Please design the bearing in which a robot's front caster swivels. All heights are from the floor, on the swivel axis.

The caster's post is steel, 3 mm in diameter, with its top at z 33, domed over the last 1.2 mm. A retaining clip on the post, 6 mm across, ends at z 21.7, and the bearing must stay above it. The belly offers two round bosses, 4.4 mm across, with tops at z 25.6 and 8 mm to either side of the axis. They are cored for 2 mm screws.

The post brings up to 3.5 N upward, acting 5.5 mm off the axis, and 1 N sideways at floor level. The caster turns endlessly and has to follow the lightest push, without grease for the robot's life. Quantity: 30,000 a year.

Steel on dry acetal runs with low friction and needs no grease, so bearing and mount are one acetal moulding.

The bore is blind. Its end, 1.8 mm thick, carries the weight on the post's domed tip, close to the axis. The bore is 10.8 mm deep, from z 22.2 to 33, which uses the room above the clip. Between its bevelled mouth and the post's dome it guides 9.2 mm. That length keeps the side forces low: at the mouth (1 x 31.8 + 3.5 x 5.5) / 9.2 = 5.5 N. With a 3.15 mm bore the post can lean by 0.15 / 9.2, or 0.9 degree.

The barrel is 6.2 mm across, which leaves a wall of 1.5 mm. A flange 23 mm long and 7 wide reaches over both bosses. Recesses 1 mm deep fit over their tops and centre the socket before the screws go in, and 1.6 mm of flange remains under the heads.

CAD program (build123d, mm):

```python
"""Caster socket. A blind journal on a flange, whose two recesses sit over the shell's bosses."""

import math
from build123d import *

DRAFT = 0.7
CLEAR_D = 2.3
BOSS_D = 4.4
SWIVEL_Y = -35.5
POST_D = 3.0
POST_TOP = 33.0
JOURNAL_L, JOURNAL_PLAY, SOCKET_Z, SOCKET_T, SOCKET_SPAN = 10.8, 0.15, 25.6, 1.6, 16.0
SOCKET_SCREWS = [(side * SOCKET_SPAN / 2, SWIVEL_Y) for side in (1, -1)]


def turned(*points):
    """A body of revolution about z, through (radius, z) corners."""
    with BuildPart() as body:
        with BuildSketch(Plane.XZ):
            Polygon(*points, align=None)
        revolve(axis=Axis.Z)
    return body.part


def peg(at, d, root, tip, draft=DRAFT):
    """A round boss or core pin along z: d across at its tip, and wider toward its root."""
    wide = d / 2 + abs(tip - root) * math.tan(math.radians(draft))
    return turned((0, root), (wide, root), (d / 2, tip), (0, tip)).moved(Location(at))


def pad(at, w, l, root, tip, r=0.0, draft=DRAFT):
    """A rib or pocket along z: w by l with corners r at its tip, and wider toward its root."""
    more = abs(tip - root) * math.tan(math.radians(draft))
    with BuildPart() as body:
        for z, grow in ((root, more), (tip, 0)):
            with BuildSketch(Plane.XY.offset(z)), Locations(at):
                RectangleRounded(w + 2 * grow, l + 2 * grow, r + grow) if r else Rectangle(w + 2 * grow, l + 2 * grow)
        loft(ruled=True)
    return body.part


def pin(at, d, z0, z1):
    """A plain pin hole along z."""
    return peg(at, d, z0, z1, 0)


mouth, r, under, top = POST_TOP - JOURNAL_L, (POST_D + JOURNAL_PLAY) / 2, SOCKET_Z - 1, SOCKET_Z + SOCKET_T
with BuildPart() as socket:
    add([pad((0, 0), SOCKET_SPAN + 7, 7, under, top, 3.4), peg((0, 0), POST_D + 3.2, under, POST_TOP + 1.8), peg((0, 0), POST_D + 3.2, under, mouth)])
    add(turned((0, mouth), (r + 0.4, mouth), (r, mouth + 0.4), (r, POST_TOP), (0, POST_TOP)), mode=Mode.SUBTRACT)
    for x, _ in SOCKET_SCREWS:
        add([peg((x, 0), BOSS_D + 0.15, under, SOCKET_Z, 10), pin((x, 0), CLEAR_D, under, top)], mode=Mode.SUBTRACT)

result = socket.part
```
